- A robot's drive wheel swings on a trailing arm, and this part hangs the arm's pivot under the chassis. There is one on the left and one on the right.
- Datum: pivot axis at the face beside the arm; x outward, y along the robot, z up.
- Chassis: underside at z = 26, 6 mm thick, M6 threads at x = −34 and −16, y = ±14; 6.2 mm holes for 6 mm dowels at x = −34, y = ±28. It is cut away for the arm: from 4 mm ahead of the pivot rearward, its edge lies at x = −8.9.
- Pivot: shoulder screw 16 × 50 with 18 mm of M12. Arm, bush flanges and play take 30.2 mm of the shoulder.
- Stop: an 8 × 40 pin, 24 behind and 10 above the pivot, must reach 16 mm or more out into the arm.
- Load: 300 N up at the wheel, 79 mm outside the face.
- Room: a tray lies at z = −19.
- Splashed from the floor; 600 a year.

The shoulder screw sets the depth: 50 − 30.2 = 19.8 mm of bore, whose floor stops the shoulder and so fixes the arm's end play. Behind it 22.2 mm are left for the M12 thread, more than the screw's 18.

The part is a plain block of 42 × 70 × 40 mm, milled from 6061-T6 flat bar. Pivot bore, thread and stop pin holes are made in one set-up, so that the arm's swing ends where it should. The underside is at z = −14, 5 mm above the tray.

Four M6 screws come from below in counterbores, and two dowels, sunk 16 mm, place the block. Over the block's rear half the chassis ends 8.9 mm short of the outer face. Reckoned about that edge, the wheel tilts the block with 300 × (79 + 8.9) = 26 N m, which puts about 490 N into each inner screw, little for M6.

The block is symmetrical fore and aft and has a stop pin hole on either side of the pivot, each 24 mm deep. One piece therefore serves left and right, with the pin in the rear hole.

The part in CadQuery (millimetres):

```python
"""Pivot block. Hangs under the chassis on two dowels and four screws; the pivot screw's shoulder stands on the floor of its bore. x = 0 is its outer face.
It serves either side, and the stop pin goes into the rear one of its two holes."""

import cadquery as cq

CLEAR = {3: 3.4, 4: 4.5, 5: 5.5, 6: 6.6, 8: 9}  # clearance holes by thread
LEAD_IN = 0.5
CHASSIS_Z = 70
CARRIER_T = 28
PIVOT_Z = 44
PIVOT_D = 16
PIVOT_L = 50
PIVOT_THREAD = (12, 18)
END_PLAY = 0.2
BUSH_FLANGE = (24, 1)
PIVOT_BLOCK = (42, 70, 40)
PIVOT_BORE = PIVOT_L - CARRIER_T - 2 * BUSH_FLANGE[1] - END_PLAY
BLOCK_SCREWS = [(x, y) for x in (-34, -16) for y in (-14, 14)]  # from the pivot, at the block's outer face
BLOCK_DOWELS = [(-34, -28), (-34, 28)]
BLOCK_COUNTERBORE, BLOCK_SUNK = 11, 5.5
STOP_PIN_D = 8
STOP_PIN_DEPTH = 24
STOP_PIN = (24, 10)
DOWEL_D = 6
DOWEL_DEPTH = 16

top = CHASSIS_Z - PIVOT_Z
pins = [(way * STOP_PIN[0], STOP_PIN[1]) for way in (-1, 1)]

part = (
    cq.Workplane("XY", origin=(-PIVOT_BLOCK[0], 0, top - PIVOT_BLOCK[2]))
    .box(*PIVOT_BLOCK, centered=(False, True, False))
    .faces(">X")
    .workplane(origin=(0, 0, 0))
    .cboreHole(PIVOT_THREAD[0], PIVOT_D, PIVOT_BORE)
    .faces(">X")
    .edges("%CIRCLE")
    .chamfer(LEAD_IN)
    .faces("<Z")
    .workplane(origin=(0, 0, 0))
    .pushPoints(BLOCK_SCREWS)
    .cboreHole(CLEAR[6], BLOCK_COUNTERBORE, BLOCK_SUNK)
)

for size, depth, places in (
    (STOP_PIN_D, STOP_PIN_DEPTH, cq.Workplane("YZ").pushPoints(pins)),
    (DOWEL_D, DOWEL_DEPTH, cq.Workplane("XY", origin=(0, 0, top)).pushPoints(BLOCK_DOWELS)),
):
    drill = (
        cq.Workplane("XZ")
        .polyline([(0, 0), (size / 2, 0), (size / 2, -depth), (0, -depth - 0.3 * size)])
        .close()
        .revolve(360, (0, 0, 0), (0, 1, 0))
        .val()
    )
    part = part.cut(places.eachpoint(lambda loc: drill.moved(loc), True))

result = part
```
